This piece covers the sector from 33° to 90° off straight ahead on a robot's round base, and again, turned half round, the sector opposite; it also carries a laser scanner 50 mm square and 70 mm high. From the robot's axis and the floor, the neighbouring sectors have an outside radius of 244 mm, a foot at 64, a rim at 182 and an inner collar of 165 mm radius up to 222, and the base plate (radius 238, top at 72) has 4.5 mm screw holes on a 226 mm radius at 64° in front and at both 40° and 64° behind. In front the 33° end is glued to its neighbour; behind, it meets a hatch that comes off. The scanner stands at 45° on a 197 mm radius with its underside at 143, two M3 threads 40 mm apart and a fixed lead leaving its inward face 14 mm off centre and 10 mm up, whose plug needs a 16 × 14 mm opening; six are made a year, without moulds, and each must survive a 50 N knock.

A curved wall, a collar and a square pocket in one piece would need a mould with side cores. At six a year it is printed in nylon powder, then smoothed and painted.

The wall is 3 mm and follows the neighbours' section. At the 33° end a flange 3 mm thick and 12 mm deep, wall included, gives glue an area to hold in front; behind, it stays unglued, so that the hatch comes off. The 90° end stops 0.5 mm short, which leaves a 1 mm joint to the other half.

Two lugs rest on the base plate and have holes for M4 threaded inserts, so screws enter from below and none shows. Both lugs are always present, so one shape serves front and rear.

The scanner drops into a 50.8 mm pocket with a 3 mm floor and two screw holes. The pocket's wall ends at 176, below the scanner's window. The plug goes out through a 16 × 14 mm window, and the fixed lead needs a 7 mm slot above it to follow as the scanner goes down. With the window alone, 16 mm of wall stays closed above it; the lead does not fit the 0.4 mm beside the scanner, so the scanner cannot be seated. The slot therefore runs up from the window through the pocket's wall and the cover's top, as far as 31 mm inward of the scanner's centre. That gives the lead 6 mm beside the scanner to turn down in, and stops 1.3 mm short of the collar. A slot of 16 × 3 mm lies under the rim at 66°.

The model, in CadQuery:

```python
"""Base scanner side."""

import cadquery as cq

CLEAR = {2: 2.4, 2.5: 2.9, 3: 3.4, 4: 4.5, 5: 5.5, 6: 6.6, 8: 9}
INSERT = {3: 5, 4: 6}  # lengths of the heat-set inserts
FLOOR_Z = 64
FLOOR_T = 8
FLOOR_TOP = FLOOR_Z + FLOOR_T
BASE_R, BASE_BOTTOM, BASE_RIM, BASE_TOP, BASE_WALL = 244, FLOOR_Z, 182, 177, 3
COLLAR_R, COLLAR_TOP, SEAM = 165, 222, 0.5
BASE_SPLIT = 33  # each half is three sectors that fit the printer, and the front three are bonded
LUG_R = 226
SIDE_LUGS = (64, 40)
LUG_W = 14
LUG_H = 10
BASE_SLOT, BASE_SLOT_ANGLE, BASE_SLOT_Z = (16, 3), 66, 170  # under the rim, beside the scanner
SCANNER_W = 50
SCANNER_BODY = 35
SCANNER_H = 70
SCANNER_PITCH = 40
SCANNER_ANGLE = 45
BASE_SCANNER = (0, -197, BASE_TOP + 1 - SCANNER_BODY)
SCANNER_LEAD = (14, SCANNER_W / 2, 10)
CRADLE = 3


def block(xs, ys, zs):
    return (
        cq.Workplane("XY")
        .box(xs[1] - xs[0], ys[1] - ys[0], zs[1] - zs[0], centered=False)
        .translate((xs[0], ys[0], zs[0]))
    )


def both_ways(half):
    return -half, half


def turned(work, angle):
    """Turns work about the robot's axis, from straight ahead toward its left."""
    return work.rotate((0, 0, 0), (0, 0, 1), angle)


def base_section(wall):
    """Half the section of the drum, or of the room inside it."""
    foot, rim, top = BASE_BOTTOM - wall, BASE_RIM - wall, BASE_TOP - wall
    radius = 9 - wall
    return (
        cq.Workplane("XZ")
        .moveTo(0, foot)
        .lineTo(BASE_R - wall, foot)
        .lineTo(BASE_R - wall, rim - radius)
        .tangentArcPoint((BASE_R - wall - radius, rim), relative=False)
        .lineTo(229 + wall / 2, rim)
        .lineTo(224 + wall / 2, top)
        .lineTo(COLLAR_R - wall, top)
        .lineTo(COLLAR_R - wall, COLLAR_TOP + wall)
        .lineTo(0, COLLAR_TOP + wall)
        .close()
    )


def base_shell(angles, lugs):
    """A sector of the drum, with bonding flanges at its ends and lugs that rest on the floor plate."""
    room = base_section(BASE_WALL).revolve(360, (0, 0, 0), (0, 1, 0))
    for a in angles:
        if abs(a) == BASE_SPLIT:
            flange = block((-3, 3), (-BASE_R, -BASE_R + 12), (BASE_BOTTOM, BASE_RIM))
            room = room.cut(turned(flange, a))

    sector = base_section(0).revolve(angles[1] - angles[0], (0, 0, 0), (0, 1, 0))
    shell = (
        turned(sector, angles[0] - 90)
        .cut(room)
        .cut(block(both_ways(300), (-SEAM, SEAM), (0, 300)))
    )
    for a in lugs:
        lug = (
            cq.Workplane("YZ")
            .polyline([
                (-BASE_R + 1, FLOOR_TOP),
                (-LUG_R + 7, FLOOR_TOP),
                (-LUG_R + 7, FLOOR_TOP + LUG_H),
                (-BASE_R + 1, FLOOR_TOP + LUG_H + 4),
            ])
            .close()
            .extrude(LUG_W / 2, both=True)
        )
        shell = shell.union(turned(lug, a))

    floor = cq.Workplane("XY", origin=(0, 0, FLOOR_Z)).circle(BASE_R - BASE_WALL - 0.5).extrude(FLOOR_T)
    shell = shell.cut(floor)
    for a in lugs:
        lug_hole = cq.Workplane("XY", origin=(0, -LUG_R, FLOOR_TOP)).circle((4 + 1) / 2).extrude(INSERT[4] + 2.5)
        shell = shell.cut(turned(lug_hole, a))
    return shell


def on_scanner(work):
    """Puts work from the scanner's frame into the base."""
    return turned(work.translate(BASE_SCANNER), SCANNER_ANGLE)


inside, outside = both_ways(SCANNER_W / 2 + 0.4), both_ways(SCANNER_W / 2 + CRADLE)

slot = (
    cq.Workplane("XZ", origin=(0, -BASE_R, BASE_SLOT_Z))
    .slot2D(*BASE_SLOT)
    .extrude(-2 * BASE_WALL)
)
cradle = block(outside, outside, (-CRADLE, SCANNER_BODY - 2)).edges("|Z").fillet(6)
pocket = block(inside, inside, (0, SCANNER_H)).edges("|Z").fillet(4)
screws = (
    cq.Workplane("XY", origin=(0, 0, -CRADLE))
    .pushPoints([(-SCANNER_PITCH / 2, 0), (SCANNER_PITCH / 2, 0)])
    .circle(CLEAR[3] / 2)
    .extrude(CRADLE)
)
# The plug goes through the window, and the fixed lead follows down the slot above it
window = block((-8, 8), (-1, CRADLE + 1), (-7, 7)).translate(SCANNER_LEAD)
lead = block((-3.5, 3.5), (-1, 6), (0, SCANNER_BODY)).translate(SCANNER_LEAD)

side = (
    base_shell((BASE_SPLIT, 90), SIDE_LUGS)
    .cut(turned(slot, BASE_SLOT_ANGLE))
    .union(on_scanner(cradle))
    .cut(on_scanner(pocket))
    .cut(on_scanner(screws))
    .cut(on_scanner(window))
    .cut(on_scanner(lead))
)

result = side
```
